Please design the nozzle round an underwater thruster's propeller. Take z from the propeller's middle toward the motor. Water comes mostly from the motor's side and leaves the other way.

The propeller is 250 mm across and its blades stay within 20 mm of z 0. Three struts carry the nozzle, at 30°, 150° and 270°. Their ends are 13 mm wide, run from z 30 to 50 and are rounded to a radius of 127.9 mm. Each has an M5 thread pointing inward at z 36, 13 mm deep.

The whole thruster gives 785 N, partly through the nozzle. Some thrusters stand in a round well of 316 mm, and the nozzle must slide in freely with its screws fitted. It lives in seawater for years. 110 are needed a year.

The gap to the blade tips matters most, so the material must keep its size in water. Acetal takes up little, doesn't corrode and turns cleanly from tube.

The throat is 256 mm, 3 mm clear of the blades and a close fit over the struts. The nozzle is 100 mm long, z -50 to 50. On the motor's side the wall is 20 mm thick, rounded with 10 mm inside and 8 outside, as a mouth for the incoming water. Toward the outlet the throat opens by 4 mm on the radius and the outside draws in, to an edge 8 mm thick that sheds the flow cleanly.

Outside it measures 296 mm, 10 mm clear of the well all round. The three M5 screws are countersunk so that nothing stands out there. Through the 20 mm wall, a 30 mm screw has 10 mm left in the strut.

The part in CadQuery (millimetres):

```python
"""Duct. A nozzle with a bell mouth and a thin trailing edge."""

from math import acos, cos, radians, sin, tan
import cadquery as cq

CLEARANCE = {3: 3.4, 4: 4.5, 5: 5.5, 6: 6.6, 8: 9, 10: 11, 12: 13.5}


def polar(r, angle, about=(0, 0)):
    return about[0] + r * cos(radians(angle)), about[1] + r * sin(radians(angle))


def bend_at(before, corner, after):
    """The start, middle and end of the arc that rounds a corner (x, y, radius)."""
    at, size = cq.Vector(*corner[:2]), corner[2]
    back, on = (cq.Vector(*before[:2]) - at).normalized(), (cq.Vector(*after[:2]) - at).normalized()
    half = acos(back.dot(on)) / 2
    return at + back * (size / tan(half)), at + (back + on).normalized() * (size / sin(half) - size), at + on * (size / tan(half))


def turn(outside, inside):
    corners = [*outside, *inside[::-1]]
    bends = [bend_at(corners[k - 1], corner, corners[(k + 1) % len(corners)]) for k, corner in enumerate(corners)]
    start, middle, end = bends[0]
    profile = cq.Workplane("XZ").moveTo(start.x, start.y).threePointArc(middle, end)
    for start, middle, end in bends[1:]:
        profile = profile.lineTo(start.x, start.y).threePointArc(middle, end)
    return profile.close().revolve(360, (0, 0, 0), (0, 1, 0))


def countersunk_hole(body, size, depth, mouth, outward):
    plane = cq.Plane(origin=mouth, xDir=(0, 0, 1), normal=outward)
    return body.copyWorkplane(cq.Workplane(plane)).cskHole(CLEARANCE[size], 2 * 1.12 * size, 90, depth=depth)


DUCT_D = 296
THROAT_D = 256
DUCT_HALF = 50
STRUT_ANGLES = (30, 150, 270)
STRUT_SCREW_Z = 36
DUCT_OUTSIDE = [(THROAT_D / 2 + 12, -DUCT_HALF, 3), (DUCT_D / 2, 15, 200), (DUCT_D / 2, DUCT_HALF, 8)]
DUCT_INSIDE = [(THROAT_D / 2 + 4, -DUCT_HALF, 3), (THROAT_D / 2, -22, 100), (THROAT_D / 2, DUCT_HALF, 10)]


def strut_ends(r):
    """Where the struts' screws lie at the radius r, each with its way outward."""
    return [((*polar(r, angle), STRUT_SCREW_Z), (*polar(1, angle), 0)) for angle in STRUT_ANGLES]


duct = turn(DUCT_OUTSIDE, DUCT_INSIDE)
for mouth, way in strut_ends(DUCT_D / 2):
    duct = countersunk_hole(duct, 5, 30, mouth, way)

result = duct
```
